A lidar scanner, 103 mm across and 72 mm high, stands on a patrol robot's roof and needs a cover against rain, sun and hands. Heights are from its foot, distances from its axis. Beams leave within 15° above and below a plane 36 mm up, and at least 260° must stay open, centred ahead. The roof lies about 6 mm below the foot and is crowned across at 900 mm radius. It has screw holes on the centre line at 96 and 134 mm behind, used from inside. A foam dam on the roof reaches 57 mm round the axis and 86 mm behind; an antenna disc begins at 189 mm behind. -25 to 55 °C; 200 a year.

A thin shell with a curved foot, inner ribs and a wrap-round opening would need a complicated mould. At 200 a year it is printed in PA12 and painted against sunlight.

The hood is 118 mm wide with 2 mm walls, which clears the scanner and just fits round the dam. Its opening runs from 14 to 58 mm up. At the round front the beams span only 20 to 52 mm, so none is clipped there. Behind the scanner the sides run straight on while the beams spread, and the outermost meet the opening's rims within 46° of straight back. All beams clear the hood over 268°.

The roof is therefore held only from behind. A 30 mm ring under it ends 2 mm above the scanner, so a hand pressing down is propped before the hood bends far.

Two cross ribs with 11 mm bosses take tapping screws from below, behind the dam. The foot follows the roof with a 0.2 mm glue line, and six 5 mm holes let water out, three in each side wall at 66, 109 and 148 mm behind. The roof falls to both sides, so with holes in one wall only, water at the other would stand up to 1.8 mm deep before it spilled over the crown. The ribs part the floor into three bays, and without the last pair the bay behind the rear rib would have no drain.

The model, in CadQuery:

```python
"""Lidar hood, where it sits on the robot: z is up from the floor and the nose points to -y. The scanner's axis is at x = 0, y = -384, and its foot at z = 771."""

import math
import cadquery as cq

WALL = 4
BOND = 0.2
ROOF_LINE = [(-600, 758), (-400, 767), (-200, 764), (0, 755), (200, 738), (400, 707), (600, 674), (800, 625)]
ROOF_CROWN = 900
LIDAR_Y, LIDAR_D, LIDAR_Z, LIDAR_H, HOOD_R, HOOD_Z, HOOD_T, HOOD_WINDOW = -384, 103, 771, 72, 59, 864, 2, (785, 829)


def curve(rows, y):
    """A smooth B-spline value along evenly spaced rows (y, value)."""
    values = [v for _, v in rows]
    values = [2 * values[0] - values[1], *values, 2 * values[-1] - values[-2]]
    place = (y - rows[0][0]) / (rows[1][0] - rows[0][0])
    k = min(max(int(place), 0), len(rows) - 2)
    t, (a, b, c, d) = place - k, values[k:k + 4]
    return (a * (1 - t) ** 3 + b * (3 * t ** 3 - 6 * t * t + 4) + c * (-3 * t ** 3 + 3 * t * t + 3 * t + 1) + d * t ** 3) / 6


def roof_z(x, y):
    return curve(ROOF_LINE, y) - x * x / (2 * ROOF_CROWN)


def on_roof(y):
    return cq.Plane((0, y, roof_z(0, y)), (1, 0, 0), (0, roof_z(0, y - 0.5) - roof_z(0, y + 0.5), 1))


def under_roof(y0, y1):
    """What lies under the middle of the roof and its bond line."""
    ribs = []
    for y in (y0 + (y1 - y0) * k / 4 for k in range(5)):
        side, crown = roof_z(80, y) + BOND, roof_z(0, y) + BOND
        rib = (
            cq.Workplane("XZ", origin=(0, y, 0))
            .moveTo(-80, side)
            .threePointArc((0, crown), (80, side))
            .lineTo(80, 600)
            .lineTo(-80, 600)
            .close()
        )
        ribs.append(rib.val())
    return cq.Workplane(obj=cq.Solid.makeLoft(ribs))


def shrunk(corners, by):
    """A convex outline with each side moved inward by its own amount."""
    lines = []
    for a, b, d in zip(corners, [*corners[1:], corners[0]], by):
        length = math.dist(a, b)
        nx, ny = (a[1] - b[1]) / length, (b[0] - a[0]) / length
        lines.append((nx, ny, nx * a[0] + ny * a[1] + d))
    return [((c * e - b * f) / (a * e - b * d), (a * f - c * d) / (a * e - b * d)) for (a, b, c), (d, e, f) in zip([lines[-1], *lines], lines)]


HOOD_SCREWS = [on_roof(y) for y in (-288, -250)]


def hood_body(inset):
    low, high = HOOD_WINDOW
    width = 2 * (HOOD_R - inset)
    side = shrunk([(-470, 750), (-209, 750), (-304, HOOD_Z), (-470, HOOD_Z)], (0, inset, inset, 0))
    profile = (
        cq.Workplane("YZ").polyline(side).close().extrude(80, both=True)
        .edges("|X and >Z").edges(">Y").fillet(36 - inset)
    )
    window = shrunk([(-470, low), (-277, low), (-297, high), (-470, high)], [-inset] * 4)
    opening = (
        cq.Workplane("YZ").polyline(window).close().extrude(80, both=True)
        .edges("|X").fillet(5 + inset)
    )
    return (
        cq.Workplane("XY", origin=(0, LIDAR_Y + 150, 750))
        .slot2D(300 + width, width, 90)
        .extrude(HOOD_Z - 740)
        .intersect(profile)
        .edges("not (|X or |Z or <Z)")
        .fillet(5 - inset)
        .cut(opening)
    )


piece = hood_body(0).cut(hood_body(HOOD_T))

# ribs with bosses
for place in HOOD_SCREWS:
    base = cq.Workplane(place).workplane(offset=-4)
    piece = piece.union(base.circle(11 / 2).extrude(17))
    piece = piece.union(base.rect(2 * (HOOD_R - 1), 2.5).extrude(17))

piece = piece.cut(cq.Workplane("XY", origin=(0, LIDAR_Y, 740)).circle((LIDAR_D + 3) / 2).extrude(HOOD_Z - 10 - 740))

# props the hood on the lidar under a hand
prop_z = LIDAR_Z + LIDAR_H + 2
piece = piece.union(cq.Workplane("XY", origin=(0, LIDAR_Y, prop_z)).circle(30 / 2).circle(26 / 2).extrude(HOOD_Z - 1 - prop_z))

piece = piece.cut(under_roof(-480, -190))

for place in HOOD_SCREWS:
    piece = piece.cut(cq.Workplane(place).workplane(offset=-14 - WALL).circle(3 / 2).extrude(2 * 14 + WALL))

# drains, a pair for each bay between the ribs
drains = (
    cq.Workplane("YZ")
    .workplane(offset=HOOD_R - 4)
    .pushPoints([(y, roof_z(HOOD_R, y)) for y in (-318, -275, -236)])
    .circle(5 / 2)
    .extrude(5)
)
piece = piece.cut(drains).cut(drains.mirror("YZ"))

result = piece
```
